The door half of a hinge on an outdoor box must go onto a clear moulded door without screws, two per box and 100,000 a year. Measured forward of the joint plane and out from the rim's face, it slides toward the flange on two T-rails 27 mm apart (3 mm stem, 7 mm head from -2.5 to -0.5, ending at 23.5), meets the flange at 9, and must lock in a notch 12 mm wide and 1.5 mm deep at the flange's edge, undercut 15 degrees from 2 mm; the door's side wall starts 6.5 mm below the face and leans in 2 degrees. It grips a 3 mm pin at (5.5, 10.5) either side of a 17.3 mm knuckle of 5 mm radius, takes about 30 N from the seal toward the joint, and must let the door swing past 180 degrees.

Gripping the pin on both sides of the other half's knuckle keeps it from bending like a cantilever. Two outer knuckles, each about 11.5 mm wide, do this in a leaf 41 mm across. Their bore is 0.03 mm tight, with lead-ins so the pin can be pressed through.

Injection-moulded PC-ABS gives a tough knuckle and a springy snap. The tool opens along the rail slots, and slides form the pin holes.

The seal's pull seats the leaf against the flange, so its tongue only stops it sliding back. The tongue is 10 mm wide and thins from about 1.65 mm where it leaves the plate to 1.5 mm at its tip, with a 0.8 mm barb undercut like the notch. The leaf reaches 27 mm forward of the joint plane to cover the rails, and slopes down to a rounded far end, so the two halves stay apart until the door has swung well past 180 degrees.

The part in build123d (millimetres):

```python
"""Cover leaf."""

from math import radians, tan
from build123d import *

RIM_DEPTH = 9
JOINT_GAP = 0.5
EDGE = 0.6
DRAFT = 0.6
COVER_DRAFT = 2
COVER_INSET = 6.5
LIP = 2
FITTING_WIDTH = 41
PLAY = 0.2
FLUTE_WIDTH, FLUTE_DEPTH, FLUTE_RUNOUT, FLUTE_END, FLUTE_FILLET = 4.8, 1.3, 0.6, -1, 0.5
HINGE_PIN = 3
BORE_LEAD = 0.4
PIN_GRIP = 0.03  # on the plain shank; the knurl that holds a pin stands 0.3 over its diameter, and isn't drawn
RAIL_STEM, RAIL_HEAD, RAIL_PITCH, RAIL_FILLET, RAIL_LEAD = 3, 7, 27, 0.4, 0.5  # T-rails
RAIL_ROOT = -8
RAIL_UNDER = -2.5
RAIL_TOP = -0.5
COVER_RAIL = 23.5
RAIL_SPARE = 0.5  # a slot is longer than its rail, so that the rim takes the pull
SLOT_DRAFT, SOLE_PLAY = 1.2, 0.3
BARB_TIP, BARB_BACK, BARB_LAND, BARB, BARB_HOOK = 0.3, 1.8, 0.4, 0.8, 15  # snaps
TONGUE_LIFT = 0.1
TONGUE_THICK = 1.8


def cover_wall(x):
    return -COVER_INSET - (x - JOINT_GAP) * tan(radians(COVER_DRAFT))


def snap_section(root):
    """A spring tongue that rides over the rim; its barb has a lead-in, and an undercut back that hooks into the rim's notch."""
    throat = BARB_BACK - (BARB + TONGUE_LIFT) * tan(radians(BARB_HOOK))
    rise = (root - throat) * tan(radians(DRAFT))
    return [(BARB_TIP, TONGUE_LIFT, 0), (BARB_BACK - BARB_LAND, -BARB, 0), (BARB_BACK, -BARB, 0), (throat, TONGUE_LIFT, 0),
            (root, TONGUE_LIFT + rise, 0), (root, TONGUE_LIFT + rise + TONGUE_THICK, 0), (BARB_TIP, TONGUE_THICK - rise, 0)]


HOOK_TOP = 8.5
HINGE_PIVOT, HINGE_KNUCKLE, KNUCKLE_WIDTH, END_PLAY = (-5.5, 10.5), 5, 17.3, 0.3
COVER_PIVOT = (-HINGE_PIVOT[0], HINGE_PIVOT[1])
COVER_LEAF_FRONT = COVER_PIVOT[0] - HINGE_KNUCKLE
COVER_LEAF_END = 27
LEAF_TOP = 8
LEAF_CHANNEL = 14
TONGUE_WIDTH = 10
LEAF_SHOULDER = (RIM_DEPTH, -0.05, 0)  # the leaf rests on the rim from here to its front
LEAF_FLUTES = 5
LEAF_FLUTE_PITCH = 7.25
COVER_FLUTE_START = 15
COVER_LEAF_SECTION = [(COVER_LEAF_FRONT, 0.05, 0), LEAF_SHOULDER, *[(x, cover_wall(x) + SOLE_PLAY, r) for x, r in ((RIM_DEPTH, 1), (COVER_LEAF_END, 0))],
                      (COVER_LEAF_END, 2.5, 3), (COVER_PIVOT[0], LEAF_TOP, 0), (COVER_LEAF_FRONT, HINGE_PIVOT[1], 0)]
KNUCKLE_ROOM = [(-2, 2.3, 0), (11.5, 2.6, 0), (11.5, 16, 0), (-2, 17, 0)]
COVER_LEAF_CEILING = [(COVER_RAIL + RAIL_SPARE, 0.5, 0.5), (13.5, 0.7, 0), (13.5, 3.1, 1), (-12, 5.5, 0)]
LEAF_RAILS = [Pos(0, 0, z) for z in (RAIL_PITCH / 2, -RAIL_PITCH / 2)]


def bar(section, width, knuckle=None, pull=None, edge=0):
    """A section and its knuckle (centre, radius) drawn out along z; its ends are drafted from the plane pull, or rounded by edge."""
    with BuildPart() as block:
        with BuildSketch():
            with BuildLine():
                FilletPolyline([c[:2] for c in section], radius=[c[2] for c in section], close=True)
            make_face()
            if knuckle:
                with Locations(knuckle[0]):
                    Circle(knuckle[1])
        extrude(amount=width / 2, both=True)
        ends = faces().filter_by(Plane.XY)
        if pull:
            draft(ends, pull, DRAFT)
        if edge:
            fillet(ends.edges(), edge)
    return block.part


def rail(length, play=0):
    """The T-rail that the leaf slides onto, with a lead-in; with play, the slot that takes it."""
    end = Plane.YZ.offset(length)
    with BuildPart() as tee:
        with BuildSketch(end):
            with Locations((RAIL_ROOT, 0)):
                Rectangle(RAIL_UNDER - RAIL_ROOT, RAIL_STEM + 2 * play, align=(Align.MIN, Align.CENTER))
            with Locations((RAIL_UNDER, 0)):
                Rectangle(RAIL_TOP - RAIL_UNDER + play, RAIL_HEAD + 2 * play, align=(Align.MIN, Align.CENTER))
        extrude(amount=JOINT_GAP - length)
        draft(faces().filter_by(Plane.YZ, reverse=True), end, DRAFT)
        if play:
            draft(faces().sort_by(Axis.Y).filter_by(lambda face: face.normal_at().Y < -0.9)[1:], end, SLOT_DRAFT)
        fillet(edges().sort_by_distance((length / 2, RAIL_UNDER, 0))[:2], RAIL_FILLET)
        if not play:
            chamfer(faces().sort_by(Axis.X)[-1].edges(), RAIL_LEAD)
    return tee.part


def pin_bore(at, pin, width):
    """The tight bore for a pin, with a lead-in at each mouth."""
    r, end = (pin - PIN_GRIP) / 2, width / 2
    half = [(0, end), (r + BORE_LEAD, end), (r, end - BORE_LEAD)]
    with BuildPart() as bore:
        with BuildSketch(Plane.XZ):
            Polygon(*[(x, -z) for x, z in half], *half[::-1], align=None)
        revolve(axis=Axis.Z)
    return Pos(at) * bore.part


def flutes(section, start, way, count, pitch):
    """Grip grooves that begin round at x = start, follow the section and run out over its end."""
    half, reach = FLUTE_WIDTH / 2, 25
    flare = half + reach * tan(radians(DRAFT))
    with BuildPart() as flute:
        with BuildSketch(Plane.XZ.offset(-FLUTE_END)):
            Polygon((start, way * half), (start, -way * half), (start + way * reach, -way * flare), (start + way * reach, way * flare), align=None)
            fillet(vertices().sort_by_distance((start, 0))[:2], half - 0.1)
        extrude(amount=FLUTE_END - HOOK_TOP - 1, taper=-DRAFT)
        add(Pos(-way * FLUTE_RUNOUT, -FLUTE_DEPTH) * bar(section, FITTING_WIDTH), mode=Mode.SUBTRACT)
        fillet(edges(Select.LAST).filter_by(lambda edge: edge.center().Y > FLUTE_END + 0.1), FLUTE_FILLET)
    return [Pos(0, 0, (n - (count - 1) / 2) * pitch) * flute.part for n in range(count)]


def tongue(root, width):
    return bar(snap_section(root), width, pull=Plane.YZ.reverse())


def barb_window(length, width, floor=-9):
    """The opening under a tongue, through which the mould forms its barb."""
    barb, throat, root = snap_section(length)[2:5]
    return bar([barb, throat, root, (length, floor - PLAY, 0), (BARB_BACK, floor, 0)], width, pull=Plane.YZ.reverse())


def leaf_hollow(ceiling):
    """What is cored out of a leaf, up to its plate: a channel for the tongue, and two rail slots."""
    front, end = ceiling[-1][0], ceiling[0][0]
    with BuildPart() as hollow:
        add(bar([(front, RAIL_ROOT, 0), (end, RAIL_ROOT, 0), *ceiling], LEAF_CHANNEL, pull=Plane.YZ))
        with Locations(*LEAF_RAILS):
            add(rail(end, PLAY))
            add(bar([(front, RAIL_TOP, 0), (end, RAIL_TOP, 0), *ceiling], RAIL_HEAD + 2 * PLAY, pull=Plane.YZ.offset(end)))
    return hollow.part


def knuckle_room():
    return bar(KNUCKLE_ROOM, KNUCKLE_WIDTH + 2 * END_PLAY, pull=Plane.YZ.offset(COVER_PIVOT[0]))


with BuildPart() as leaf:
    add(bar(COVER_LEAF_SECTION, FITTING_WIDTH, (COVER_PIVOT, HINGE_KNUCKLE), edge=EDGE))
    add([knuckle_room(), leaf_hollow(COVER_LEAF_CEILING), barb_window(COVER_LEAF_END, TONGUE_WIDTH)], mode=Mode.SUBTRACT)
    add(tongue(COVER_LEAF_END - LIP, TONGUE_WIDTH))
    add(flutes(COVER_LEAF_SECTION, COVER_FLUTE_START, 1, LEAF_FLUTES, LEAF_FLUTE_PITCH), mode=Mode.SUBTRACT)
    add(pin_bore(COVER_PIVOT, HINGE_PIN, FITTING_WIDTH), mode=Mode.SUBTRACT)

result = leaf.part
```
